The last wheel inside a toy's gearbox turns the output shaft, a 2.0 mm steel wire with a knurl, and is pressed on at the factory against a shoulder of 3.2 mm diameter. Taking the shoulder's face as zero, a fixed bearing boss of 4.2 mm diameter faces it at 2.7 mm, and the driving pinion, with 10 teeth of module 0.45, 20° and profile shift 0.4, runs from −0.8 to 1.9 mm at 11.25 mm centres. Behind the shoulder, another wheel turns with its face at −0.8 mm. The ratio is 4:1, the stalled motor can put at most 18 mN·m on the shaft, and we need 100,000 a year, running dry.

The ratio gives 40 teeth, and a profile shift of −0.4 matches the pinion's +0.4 at 11.25 mm centres.

At stall the teeth carry 18/9 = 2 N. A face of 1.4 mm takes that at roughly 2/(1.4 × 0.45 × 0.4) = 8 MPa, well within acetal, which also runs dry against its pinion. The wheel starts at the shoulder's face, so it lies wholly within the pinion's length and stays 0.8 mm from the wheel behind.

A 1.4 mm disc alone would give the shaft little to grip. A 4.6 mm hub on the boss's side lengthens the bore to 2.55 mm and leaves 0.15 mm of end play to the boss. That hub also takes the thrust if the shaft is pulled outward.

The bore is moulded at 1.97 mm, just under the wire, and the knurl bites into it. Lead-ins of 0.15 mm at both ends start the press.

The part in CadQuery (millimetres):

```python
"""Blue gear. The shoulder's face, the brief's zero, is at z = 5.3 here; z runs on toward the bearing boss."""

import math
import cadquery as cq


def polar(origin, length, angle):
    return (origin[0] + length * math.cos(math.radians(angle)), origin[1] + length * math.sin(math.radians(angle)))


PRESSURE_ANGLE = 20
FINE = 0.45
WHEEL_TEETH = (40, FINE, -0.4, 9.27, 8.26, 0.05)
DRAFT = 1.0
KNURLED_D = 1.97  # the blue gear's bore, pressed at the factory on a knurl; the knurl is drawn plain
GEAR_PLAY = 0.15  # between the hub and the bearing boss
OUTPUT_BOSS_Z = 8.0
SHOULDER_Z = (4.7, 5.3)
BLUE_Z, BLUE_T = (SHOULDER_Z[1], OUTPUT_BOSS_Z - GEAR_PLAY), 1.4
HUB_D = 4.6


def lean(height, angle=DRAFT):
    """How far a drafted wall moves over a height."""
    return abs(height) * math.tan(math.radians(angle))


def half_tooth(teeth, radius):
    """Half the angle of an involute tooth at a radius, in degrees; under the base circle the flank is radial."""
    count, module, shift, _, _, thinning = teeth
    alpha = math.radians(PRESSURE_ANGLE)
    base = count * module / 2 * math.cos(alpha)
    rolled = math.acos(base / max(radius, base))
    at_pitch = (module * (math.pi / 2 + 2 * shift * math.tan(alpha)) - thinning) / (count * module)
    return math.degrees(at_pitch + math.tan(alpha) - alpha - math.tan(rolled) + rolled)


def gear_outline(teeth, z=0.0):
    """Involute teeth, one centred on the x axis."""
    count, module, _, tip, root, _ = teeth
    foot = count * module / 2 * math.cos(math.radians(PRESSURE_ANGLE))
    middle = (foot + tip) / 2

    def flank(radius, side, index):
        return polar((0, 0), radius, 360 * index / count + side * half_tooth(teeth, radius))

    outline = cq.Workplane("XY", origin=(0, 0, z)).moveTo(*flank(root, -1, 0))
    for k in range(count):
        if k > 0:
            outline = outline.lineTo(*flank(root, -1, k))
        outline = (
            outline.lineTo(*flank(foot, -1, k))
            .threePointArc(flank(middle, -1, k), flank(tip, -1, k))
            .threePointArc(flank(tip, 0, k), flank(tip, 1, k))
            .threePointArc(flank(middle, 1, k), flank(foot, 1, k))
            .lineTo(*flank(root, 1, k))
        )
    return outline.close()


hub_height = BLUE_Z[1] - BLUE_Z[0] - BLUE_T
bore_rims = cq.selectors.BoxSelector(
    (-KNURLED_D, -KNURLED_D, BLUE_Z[0] - 1), (KNURLED_D, KNURLED_D, BLUE_Z[1] + 1), boundingbox=True
)

gear = gear_outline(WHEEL_TEETH, BLUE_Z[0]).extrude(BLUE_T)
hub = (
    cq.Workplane("XY", origin=(0, 0, BLUE_Z[0] + BLUE_T))
    .circle(HUB_D / 2 + lean(hub_height))
    .extrude(hub_height, taper=DRAFT)
)
gear = (
    gear.union(hub)
    .faces(">Z")
    .workplane(origin=(0, 0, BLUE_Z[1]))
    .hole(KNURLED_D)
    .edges("%CIRCLE")
    .edges(bore_rims)
    .chamfer(0.15)
)

result = gear
```
